Please design the block that holds down the side of a drone's electronics cover. The cover's wall stands over a flat aluminium plate, 2.5 mm thick, and leans inward by 4°. Its rim stays 2 mm above the plate, on a 3 mm strip of foam that it squeezes and that leaves a gap for the block. Take as the datum the line where the wall's inner face, carried on down, meets the plate. Two M4 screws come through the wall, square to it, 13 mm above the plate and 30 mm apart. The wall is 1.6 to 2 mm thick and the screws are 8 mm long.

The block sits on the plate inside the cover, and the underside of the plate can be reached when it is fitted. The cover comes off for service many times in its life, in wet and muddy surroundings, and sees rotor wash, handling and the steady upward push of the foam, but no other load. Four go on each machine, so 80 a year.

Screws that come out often shouldn't cut their own thread in plastic, so the two cover screws go into threaded M4 inserts. Their holes are 5.6 mm wide and 9.5 mm deep, and they are tilted 4° so that the screws enter square to the wall. The usual M4 insert that is melted in needs this width; a 5 mm hole would be 0.6 mm too narrow for it.

The outer face leans by the same 4° and lies flat against the cover. The block is 44 mm long, 22 mm high and 15 mm deep at its foot, which surrounds both inserts with material.

It is held to the plate from below by two thread-forming screws, since these stay put. Their 2.8 mm pilot holes stand 12 mm apart between the inserts, with 4.8 mm of material left between the two kinds of hole.

PA12 from powder takes the inserts and the tilted holes without supports, and doesn't rust.

The part in build123d (millimetres):

```python
"""Cleat. Takes the side screws of the cover; x = 0 is where the wall's inside, carried on down, meets the plate (z = 0)"""

import math
from build123d import *

ADD = Mode.ADD
CUT = Mode.SUBTRACT
X, Y, Z = Vector(1, 0, 0), Vector(0, 1, 0), Vector(0, 0, 1)
SIDES = (-1, 1)
PILOT = {2.9: 2.3, 3.5: 2.8, 4.2: 3.3}  # pilot holes of thread-forming screws
INSERT_HOLE = 5.6  # for the usual M4 insert, melted in


def sin(angle):
    return math.sin(math.radians(angle))


def cos(angle):
    return math.cos(math.radians(angle))


def tan(angle):
    return math.tan(math.radians(angle))


DRAFT = 4
CLEAT_L, CLEAT_W, CLEAT_H, CLEAT_SCREW_Z, CLEAT_SCREWS, CLEAT_FEET = 44, 15, 22, 13, (-15, 15), (-6, 6)


def outline(corners):
    """A polygon; a corner is (u, v) or (u, v, radius)."""
    with BuildSketch() as sketch:
        Polygon(*[c[:2] for c in corners], align=None)
        for c in corners:
            if len(c) > 2 and c[2]:
                fillet(sketch.vertices().sort_by_distance((*c[:2], 0))[0], c[2])
    return sketch.sketch


def section_plane(axis, at):
    return {"X": Plane.YZ.offset(at), "Y": Plane.XZ.offset(-at), "Z": Plane.XY.offset(at)}[axis]


def prism(sketch, axis, start, end, mode=ADD):
    """Extrudes a sketch along an axis: its (u, v) are (y, z) for X, (x, z) for Y and (x, y) for Z."""
    extrude(section_plane(axis, start) * sketch, end - start, dir={"X": X, "Y": Y, "Z": Z}[axis], mode=mode)


def rounds(d, points, axis, start, end, mode=ADD):
    """Cylinders along an axis."""
    with BuildSketch() as sketch:
        with Locations(*points):
            Circle(d / 2)
    prism(sketch.sketch, axis, start, end, mode)


def holes(d, points, axis, start, end):
    rounds(d, points, axis, start, end, CUT)


def peg(d, at, way, length, mode=ADD):
    """A cylinder in any direction."""
    with Locations(Plane(at, z_dir=way)):
        Cylinder(d / 2, length, align=(Align.CENTER, Align.CENTER, Align.MIN), mode=mode)


def cover_screws(x, y, wall):
    """Where the screws of a pair of cleats enter a cover, and the way their heads face."""
    return [(Vector(s * (x - CLEAT_SCREW_Z * tan(DRAFT)), y + v, CLEAT_SCREW_Z) + (way := Vector(s * cos(DRAFT), 0, sin(DRAFT))) * wall, way)
            for s in SIDES for v in CLEAT_SCREWS]


with BuildPart() as part:
    prism(outline([(0, 0), (-CLEAT_H * tan(DRAFT), CLEAT_H, 1), (-CLEAT_W, CLEAT_H, 1), (-CLEAT_W, 0)]), "Y", -CLEAT_L / 2, CLEAT_L / 2)
    holes(PILOT[3.5], [(-CLEAT_W / 2, y) for y in CLEAT_FEET], "Z", 0, 14)
    for at, way in cover_screws(0, 0, 0)[2:]:
        peg(INSERT_HOLE, at + way, -way, 10.5, CUT)

result = part.part
```
